A small underwater vehicle stands on a folded skid. Under the skid's flat floor we need a backbone that carries ballast and takes the tether's pull.

Positions are y, in mm aft of the vehicle's front datum:
- The floor is 3 mm sheet, flat for 50 mm across, but only a 26 mm strip from y = 113 to 240, and ends at y = 389. It has 5.5 mm holes on the centreline at 85, 211 and 370, reached from above.
- Ballast plates, 25 mm wide, hang below on M5 screws at 139, 181, 241, 283 and 405.
- The tether's shackle needs a 9 mm hole at 435.
- Nothing may reach behind 455.
- The vehicle may be hauled up by the shackle: 200 N upward.
- The ground is 43 mm below the floor.
- Fresh and salt water; 60 a year.

Everything lies on one line, so the keel is a flat strip, 25 mm wide like the ballast, from y = 44 to 449. It is cut by laser from 5052 plate, which stands sea water well, then drilled, tapped and anodised.

The thickness is 6 mm for two reasons. There is no room for nuts against the floor, so the ballast's five M5 screws need threads in the strip itself, and the three from above use the same. And the tail overhangs the floor: 200 N x 46 mm on a section of 25 x 6 mm gives 9,200 / 150 = 61 MPa, a third of what the sheet bears before it yields.

Round the shackle's hole 8 mm of metal stays at each side and 9.5 mm behind. The corners are rounded, by 3 mm in front and 5 mm at the tail.

The part in OpenSCAD (millimetres):

```openscad
// Keel.

$fn = 96;

eps = 0.1;

SIDES = [1, -1];  // aft, forward
SKID_REAR = 449;
KEEL_W = 25;
KEEL_T = 6;
KEEL_FRONT = 44;
KEEL_SCREW_YS = [85, 211, 370];
ANCHOR_D = 9;
WEIGHT_YS = [160, 262];
WEIGHT_PITCH = 42;
TAIL_WEIGHT_SCREW_Y = 405;
ANCHOR_Y = SKID_REAR - 14;
SCREW_D = 5;
FRONT_R = 3;
REAR_R = 5;

WEIGHT_SCREW_YS = [
    for (y = WEIGHT_YS, end = SIDES) y + end * WEIGHT_PITCH / 2,
    TAIL_WEIGHT_SCREW_Y
];

module flat_keel() {
    difference() {
        hull()
            for (side = SIDES) {
                translate([side * (KEEL_W / 2 - FRONT_R), KEEL_FRONT + FRONT_R])
                    circle(r = FRONT_R);
                translate([side * (KEEL_W / 2 - REAR_R), SKID_REAR - REAR_R])
                    circle(r = REAR_R);
            }
        translate([0, ANCHOR_Y])  // takes the shackle of the tether's grip
            circle(d = ANCHOR_D);
    }
}

module keel_holes() {
    for (y = concat(KEEL_SCREW_YS, WEIGHT_SCREW_YS))
        translate([0, y, -eps])
            cylinder(d = SCREW_D, h = KEEL_T + 2 * eps);
}

difference() {
    linear_extrude(KEEL_T) flat_keel();
    keel_holes();
}
```
